- One of three equal blades of a submersible's propeller; 3 a year.
- The propeller turns at 300 rpm, ahead and astern. Its drive can load it with up to 320 N m, and it gives about 2.5 kN.
- Datum: shaft axis. The hub is a stainless hexagon, 100 across flats; a blade stands on every second flat, which is 57 wide and usable for 40 fore and aft of its middle.
- A steering nozzle surrounds it, 405 inside radius and 200 long, and turns 35° each way about an upright axis through the propeller's centre. An upright vane turns with it behind the propeller: its fore edge is 108 aft of that axis, and from 250 above and below the shaft it slants forward, to 45 at the nozzle's wall.
- Sea water, sand, the odd rope.

A twisted blade with changing thickness suits investment casting, and all three come from one wax die. It parts along the leading and trailing edges; the metal is fed at the root, and by a second feeder on the face at radius 110, where the blade is thickest: 19, against 17 at the root. Its stub is ground off. Grade 316 welds to the stainless hub.

The blade runs from the flat at radius 50 to 372, and to 374 at the corners of its tip, which leaves 31 to the nozzle. The pitch angle falls from 52° at the root to 14.4° at the tip: from radius 190 outward the pitch is a steady 600 mm or so. The blade is widest at radius 270, about 250 along the chord.

Each section is an oval with equal edges, so it works alike ahead and astern. The root is 78 by 17. Thrust and torque bend it with about 176 N m: over 2,270 mm³, 78 MPa.

The part in CadQuery (millimetres):

```python
"""Propeller blade."""

import math
import cadquery as cq


def tan(degrees):
    return math.tan(math.radians(degrees))


WELD_GAP = 0.1
HUB_FLATS = 100
BLADE = [(HUB_FLATS / 2 + WELD_GAP, 24, 52, 16), (110, 62, 40, 14), (190, 105, 27, 10), (270, 118, 19.5, 8.5), (330, 95, 16, 7), (372, 35, 14.4, 5)]  # radius, half width across the shaft, pitch angle, height of the oval's control points along the shaft (the oval reaches 7/8 of it)


def blade_sections():
    """At each radius an oval that is sheared to the pitch angle, as its two halves."""
    oval = [(1, 0), (1, 1), (0, 1), (-1, 1), (-1, 0)]
    return [[cq.Edge.makeBezier([cq.Vector(r, way * half * u, way * (half * u * tan(pitch) + thick * v)) for u, v in oval]) for way in (1, -1)] for r, half, pitch, thick in BLADE]


sections = blade_sections()
sides = [
    face
    for halves in zip(*sections)
    for face in cq.Solid.makeLoft([cq.Wire.assembleEdges([half]) for half in halves]).Faces()
    if face.geomType() != "PLANE"
]
ends = [cq.Face.makeFromWires(cq.Wire.assembleEdges(section)) for section in (sections[0], sections[-1])]
blade = cq.Solid.makeSolid(cq.Shell.makeShell([*sides, *ends])).fix()

result = cq.Workplane(obj=blade)
```
